Inner frame of a motor-driven cabinet door with a hidden hinge. The door weighs 1 kg and swings 105°.

Datum: hinge axis at door mid-height, door shut; x rearward, y towards the free edge, z up.
- A gasket wants a flat face at x 48, over an opening that is 276 mm high and is covered to y 167.
- The shut door rests with the same face on a stop Ø8 at y 159.5, z −148.
- Hinge arms pass through slots at z 147 to 169 and −163 to −147, for y up to 84. A further slot below spans y 104 to 152.
- The open door must clear a side panel's edge at x 44, y −12 to −16.
- Lower pivot: a driven spigot Ø8.05, up to 2.5 N m. Upper pivot: a bush Ø8.
- A locking bolt Ø6 rises at (28, 138) to z −149.
- A proximity sensor Ø8 at (27, 119) ends at z −154.5 and senses metal within 3 mm.
- 800 a year.

Both pivots, the sealing face and the lock's catch must keep their places to one another, so I make them one piece. It is 4 mm 5052-H32, laser cut and folded with an inside radius of 5 mm. The two pivot seats are reamed in line after folding.

The plate is 170 × 306 mm. Its arms lie at z 149 to 153, 2 mm clear of the slots' edges.

A straight arm would strike the side panel, whose edge reaches out to 47 mm from the axis. The arm therefore curves round it at an inner radius of 51. The corner at its root and the plate's face still come in to 48, so the opening door passes the edge with only 48.0 − 46.9 = 1.1 mm to spare, and panel and hinge must keep their places to one another within 1 mm. At the pivot it is 14 mm wide, less the 8 mm seat: 2,500 / (4 × (14³ − 8³) / (6 × 14)) = 24 N/mm² at full torque.

A tongue below covers the sensor with a gap of 1.5 mm and takes the bolt. Its slot is 9.2 × 8 mm and set 0.6 mm forward, so the bolt still enters when the door stops 0.9° short.

CAD program (build123d, mm):

```python
"""Door frame A. Here x runs forward and y towards the hinge, whose axis is at (-180, 172); z = 0 is the door's mid-height."""

import math
from build123d import *

HINGE = (-180, 172)
DOOR_RIM_X = -228
FRAME_T, FRAME_R, FRAME_HALF, FRAME_Y = 4, 5, 153, (5, 175)
NECK_R, NECK_TURN, LEG_TURN, NECK_ROOT, EYE_R = (51, 80), (222, 312), 290, 138, 7
TONGUE_Y = (24, 60)
TONGUE_X = -198
BOLT_AT = (-208, 34)
BOLT_SLOT = (9.2, 8)
BOLT_SLOT_SHIFT = 0.6
BUSH_D = 8


def about(centre, points):
    return [(centre[0] + x, centre[1] + y) for x, y in points]


def polar(radius, degrees):
    return radius * math.cos(math.radians(degrees)), radius * math.sin(math.radians(degrees))


def across(x):
    """The plane square to the x axis at x; its axes are y and z."""
    return Plane.YZ.offset(x)


def folded(points, t, radius):
    """The section of a strip of thickness t, folded along a centre line with that inside radius."""
    points = [Vector(p) for p in points]
    ways = [(b - a).normalized() for a, b in zip(points, points[1:])]
    ways = [ways[0], *ways, ways[-1]]
    mitres = [Vector(-a.Y - b.Y, a.X + b.X) * (t / 2 / (1 + a.dot(b))) for a, b in zip(ways, ways[1:])]
    face = Face(Wire.make_polygon([p - m for p, m in zip(points, mitres)] + [p + m for p, m in zip(points, mitres)][::-1]))
    for p, m, a, b in list(zip(points, mitres, ways, ways[1:]))[1:-1]:
        for side in (1, -1):
            face = face.fillet_2d(radius + t * (side * a.cross(b).Z < 0), [face.vertices().sort_by_distance(p + m * side)[0]])
    return face


def flange(root, out, turn, width, height, t, radius=None):
    """A square flange; its inside radius is t unless given. root: the middle of the bend's start on the sheet's outer face; height: overall."""
    radius = radius or t
    section = folded([(0, t / 2), (radius + t / 2 + 1e-9, t / 2), (radius + t / 2 + 1e-9, height)], t, radius - 1e-9)
    plane = Plane(root, out, Vector(out).cross(Vector(turn))).offset(-width / 2)
    return Solid.extrude(plane * section, plane.z_dir * width)


def holes(d, points):
    """Round holes in the sketch that is being drawn."""
    with Locations(*points):
        Circle(d / 2, mode=Mode.SUBTRACT)


def swan_neck():
    """The arm's plan: it bows round the side panel's edge, so that the hinge stays hidden."""
    root, (inner, outer) = DOOR_RIM_X + FRAME_R, NECK_R
    with BuildSketch() as neck:
        with Locations(HINGE):
            Circle(outer)
            Circle(inner, mode=Mode.SUBTRACT)
        Polygon(HINGE, *about(HINGE, [polar(2 * outer, turn) for turn in NECK_TURN]), align=None, mode=Mode.INTERSECT)
        Polygon(HINGE, *about(HINGE, [polar(inner + EYE_R, turn) for turn in (LEG_TURN, NECK_TURN[1])]), align=None)  # the leg widens with its bending moment
        for turn, reach in ((LEG_TURN, inner + EYE_R), (NECK_TURN[1], outer - EYE_R)):
            with Locations(*about(HINGE, [polar(reach / 2, turn)])):
                SlotCenterToCenter(reach, 2 * EYE_R, rotation=turn)
        with Locations((root, HINGE[1] - outer)):
            Rectangle(HINGE[0] - root, outer - inner, align=Align.MIN)
            Rectangle(10, NECK_ROOT - HINGE[1] + outer - 1, align=Align.MIN)
        with Locations((root, HINGE[1] - outer)):
            Rectangle(2 * outer, 2 * outer, align=Align.MIN, mode=Mode.INTERSECT)
        holes(BUSH_D, [HINGE])
    return neck.sketch


driven = -1

t, back, bend = FRAME_T, DOOR_RIM_X - FRAME_T, FRAME_T + FRAME_R
neck_y = (HINGE[1] - NECK_R[1], NECK_ROOT - 1)
folds = [(neck_y, 1), (neck_y, -1), (TONGUE_Y, driven)]
with BuildPart() as frame:
    with BuildSketch(across(back)):
        with Locations((sum(FRAME_Y) / 2, 0)):
            RectangleRounded(FRAME_Y[1] - FRAME_Y[0], 2 * FRAME_HALF, 4)
        for (y0, y1), end in folds:
            with Locations(((y0 + y1) / 2, end * FRAME_HALF)):
                Rectangle(y1 - y0 + 2 * t, 2 * bend + 1, mode=Mode.SUBTRACT)
            with Locations(((y0 + y1) / 2, end * (FRAME_HALF - bend - t))):
                Rectangle(y1 - y0, 2 * t)
    extrude(amount=t)
    for (y0, y1), end in folds:
        add(flange((back, (y0 + y1) / 2, end * (FRAME_HALF - bend)), (0, 0, end), (1, 0, 0), y1 - y0, bend + 2, t, FRAME_R))
    with BuildSketch(Plane.XY.offset(-driven * (FRAME_HALF - t / 2))):
        add(swan_neck())
    with BuildSketch(Plane.XY.offset(driven * (FRAME_HALF - t / 2))) as arm:
        with Locations((back + bend, TONGUE_Y[0])):
            Rectangle(TONGUE_X - back - bend, TONGUE_Y[1] - TONGUE_Y[0], align=Align.MIN)
        fillet(arm.vertices().group_by(Axis.X)[-1], 5)
        add(swan_neck())
        with Locations((BOLT_AT[0] + BOLT_SLOT_SHIFT, BOLT_AT[1])):  # the bolt finds it with the door on its stop, or up to 0.9 degrees short
            SlotOverall(*BOLT_SLOT, mode=Mode.SUBTRACT)
    extrude(amount=t / 2, both=True)

result = frame.part
```
